The rinse-water tank of a portable toilet is filled through a neck at a rear corner; this cap closes it. A hand pump draws 52 mL a stroke from the same tank, so air must follow, yet the water mustn't slop out on the road.

Heights are from the neck's rim. The neck is 44 mm across, with a bore of 38 mm. Its right-hand thread has 6 mm pitch, 1.5 turns and a crest of 49 mm. The loaded lower flank starts 14.5 mm below the rim and slopes 10 degrees. The neck widens 20 mm down. A flat rubber gasket, 42.8 x 35.6 x 2 mm, seals on the rim; it must stay with the cap.

The toilet's lid has a 64 mm hole round the cap, and its top lies 20 mm above the rim. Wet, cold hands turn it, at 0 to 60 °C. Yearly need: 50,000.

A full internal thread would need an unscrewing core in the mould. Four lugs, each 45 degrees long, do the same work. They bear under the neck's thread with 2 mm of overlap. Blades in the mould form their tops through slots in the crown, which lie outside the gasket and so cause no leak. The cap is injection-moulded in polypropylene.

The gasket is stretched over a 37 mm spigot, which keeps it in the cap and enters the neck's bore. Screwed home, the cap squeezes it by 0.35 mm, or 17%.

For wet hands there are 24 ribs round the skirt and a bar across the top, 44 mm long, which ends 14 mm above the rim. Over the ribs the cap measures about 57 mm, so it clears the lid's hole.

The bar lies at 45 degrees to the slots, so that it ends on the solid crown between them. In line with two of the slots, its ends would stand 0.3 and 0.5 mm out over them, and trap the blades that form the lugs there: the cap couldn't leave its mould.

A 1.5 mm hole lets air in. At 52 mL a second the air runs at 29 m/s, which costs little suction, and a hole this small passes only drips when the tank is shaken.

The part in FreeCAD (millimetres):

```python
"""Fill cap."""

import FreeCAD as App
import Part
from FreeCAD import Vector
from math import radians, tan

SHEET = 2.5
FILL_D = 44
PITCH = 6
THREAD_H = 2.5
THREAD_Z = -14.5
THREAD_PLAY = 0.45
CAP_SKIRT, CAP_RIBS, CAP_GASKET_T, CAP_SQUEEZE, AIR_HOLE_D, AIR_HOLE_Y = 18, 24, 2, 0.35, 1.5, 9
CAP_LUGS, LUG_ARC = range(90, 450, 90), 45  # the cap's thread is four lugs, each cored through a slot outside the gasket

ORIGIN, Z_AXIS = Vector(0, 0, 0), Vector(0, 0, 1)


def lean(height, draft):
    return abs(height) * tan(radians(draft))


def rounded_rect(width, length, radius, z):
    """A closed wire: a centred rectangle with round corners, at height z."""
    x, y = width / 2 - radius, length / 2 - radius
    corners = [(x, y, 0), (-x, y, 90), (-x, -y, 180), (x, -y, 270)]
    arcs = [Part.makeCircle(radius, Vector(cx, cy, z), Z_AXIS, a, a + 90) for cx, cy, a in corners]
    edges = []
    for arc, following in zip(arcs, arcs[1:] + arcs[:1]):
        edges += [arc, Part.makeLine(arc.Vertexes[-1].Point, following.Vertexes[0].Point)]
    return Part.Wire(edges)


def pad(width, length, radius, z0, z1, draft=1, edge=0.6):
    """A round-cornered block of that size at z0; it narrows toward z1, where its edge is rounded."""
    less = lean(z1 - z0, draft)
    base = rounded_rect(width, length, radius, z0)
    top = rounded_rect(width - 2 * less, length - 2 * less, radius - less, z1)
    block = Part.makeLoft([base, top], True, True)
    rim = [e for e in block.Edges if all(abs(v.Z - z1) < 1e-5 for v in e.Vertexes)]
    return block.makeFillet(edge, rim)


def profile(points):
    """A closed wire through points of (radius, z), in the XZ plane."""
    corners = [Vector(r, 0, z) for r, z in points]
    return Part.makePolygon(corners + corners[:1])


def turned(*points):
    """An outline of (radius, z), or (radius, z, fillet), revolved about Z."""
    solid = Part.Face(profile([p[:2] for p in points])).revolve(ORIGIN, Z_AXIS, 360)
    for r, z, size in (p for p in points if len(p) == 3):
        corner = Vector(r, 0, z)
        circles = [e for e in solid.Edges
                   if len(e.Vertexes) == 1 and e.Vertexes[0].Point.distanceToPoint(corner) < 1e-5]
        solid = solid.makeFillet(size, circles)
    return solid


def ridge(points, turns):
    """An outline of (radius, z) swept along the right-hand helix of the necks."""
    path = Part.makeHelix(PITCH, PITCH * turns, points[0][0])
    path.translate(Vector(0, 0, points[0][1]))
    return Part.Wire(path).makePipeShell([profile(points)], True, True)


def flank(depth):
    """The height of the thread's loaded flank, so far out from its root."""
    return THREAD_Z + depth * tan(radians(10))


def cap_lug(d, angle):
    """A length of the cap's thread; it bears under the neck's, that far round from its start."""
    tip, root, start = THREAD_PLAY, THREAD_H + THREAD_PLAY + 0.8, angle - LUG_ARC / 2
    outline = [(d / 2 + out, flank(out) - 0.05 - down) for out, down in ((tip, 0), (root, 0), (root, 2.7), (tip + 0.05, 1.5))]
    lug = ridge(outline, LUG_ARC / 360)
    return lug.rotated(ORIGIN, Z_AXIS, start).translated(Vector(0, 0, PITCH * start / 360))


def cap_slot(d, angle):
    """The tapered room over a lug, which runs out through the cap's crown."""
    low = THREAD_Z + PITCH * (angle - LUG_ARC / 2) / 360 - 0.3
    inner, outer, high = d / 2 + THREAD_PLAY - 0.1, d / 2 + THREAD_H + THREAD_PLAY + 0.2, CAP_GASKET_T + SHEET
    outline = [(inner, low), (outer, low), (outer + lean(high - low, 0.6), high), (inner - lean(high - low, 3), high)]
    slot = Part.Face(profile(outline)).revolve(ORIGIN, Z_AXIS, LUG_ARC)
    return slot.rotated(ORIGIN, Z_AXIS, angle - LUG_ARC / 2)


def cap(d):
    """A ribbed screw cap with a spigot that holds its gasket; the neck's rim lies at z = 0."""
    bore, roof, spigot = d / 2 + THREAD_H + THREAD_PLAY, CAP_GASKET_T - CAP_SQUEEZE, d / 2 - 3.5
    body = turned((0, roof + SHEET), (bore + 2.3, roof + SHEET, 1), (bore + SHEET + 0.1, -CAP_SKIRT), (bore + 0.15, -CAP_SKIRT), (bore - 0.05, roof, 0.5),
                  (spigot, roof), (spigot, -1.3), (spigot - 1.7, -1.3), (spigot - 1.8, roof), (0, roof))
    height = roof - 1 + CAP_SKIRT
    rib = Part.makeCone(1.2, 1.2 - lean(height, 1), height, Vector(bore + 2.2, 0, -CAP_SKIRT))
    ribs = [rib.rotated(ORIGIN, Z_AXIS, 360 * i / CAP_RIBS) for i in range(CAP_RIBS)]
    body = body.multiFuse(ribs).removeSplitter()
    for angle in CAP_LUGS:
        body = body.cut(cap_slot(d, angle))
    for angle in CAP_LUGS:
        body = body.fuse(cap_lug(d, angle))
    return body


air_hole = Part.makeCylinder(AIR_HOLE_D / 2, 4 * CAP_SKIRT, Vector(0, AIR_HOLE_Y, -2 * CAP_SKIRT))

# The bar ends between the slots, clear of the blades that form the lugs
bar = pad(FILL_D, 2.4, 1.1, 3, 14, edge=0.6).rotated(ORIGIN, Z_AXIS, 45)

result = cap(FILL_D).fuse(bar).cut(air_hole).removeSplitter()
Part.show(result)
```
